Behind the rear wall of an indoor robot lie its main fuse and charging plugs, reached through an opening 172 mm wide and 66 mm high. This cover closes the opening and is taken off by the operator's own staff. M3 threads wait in the wall at the corners of a 183 x 77 mm rectangle centred on the opening. Cooling air leaves the robot here and needs at least 1,000 mm² of free area, with no hole wider than 4 mm, to keep out dropped screws and clips. The wall is flat for 50 mm above and below the opening's centre. The cover carries only its own weight; 200 a year.

A flat plate on the outside of the wall is enough, since nothing loads it. I make it 194 x 88 mm, which overlaps the opening by 11 mm all round and leaves 5.5 mm from each screw's axis to the edges. Four 3.4 mm holes take the M3 screws from outside, so one key opens it.

For the air I cut 34 x 5 holes of 3 mm on a 5 mm pitch. Their area is 170 x 7.07 = 1,202 mm², and 2 mm of metal stays between them. The field is 168 x 23 mm and lies in the lower part of the opening, wholly inside its edges, so the wall blocks none of it.

1.2 mm DC01 is laser cut, holes and outline together, and powder coated. There is no fold; the screws hold the plate flat against the wall.

CAD program (build123d, mm):

```python
"""Rear panel."""

from build123d import *

SKIN = 1.2  # shell sheet
VENT_D, VENT_PITCH = 3, 5
PANEL_Z, PANEL_W, PANEL_H, PANEL_LAP = 301, 194, 88, 11
PANEL_VENT_Z, PANEL_VENT_COUNT = 280, (34, 5)
CLEAR = {3: 3.4, 4: 4.5, 5: 5.5, 6: 6.6}  # clearance holes
CUT = Mode.SUBTRACT


def grid(xs, ys):
    return [(x, y) for x in xs for y in ys]


def field(count, pitch, x=0, y=0):
    return grid(*[[middle + (k - (n - 1) / 2) * pitch for k in range(n)] for n, middle in zip(count, (x, y))])


def circles(points, d):
    return Sketch([Pos(*p) * Face(Wire.make_circle(d / 2)) for p in points])


PANEL_PITCH = (PANEL_W - PANEL_LAP, PANEL_H - PANEL_LAP)

with BuildPart() as panel:
    with BuildSketch():
        RectangleRounded(PANEL_W, PANEL_H, 2)
    extrude(amount=SKIN)
    extrude(circles(field(PANEL_VENT_COUNT, VENT_PITCH, 0, PANEL_VENT_Z - PANEL_Z), VENT_D), amount=SKIN, mode=CUT)
    with GridLocations(*PANEL_PITCH, 2, 2):
        Hole(CLEAR[3] / 2)

result = panel.part
```
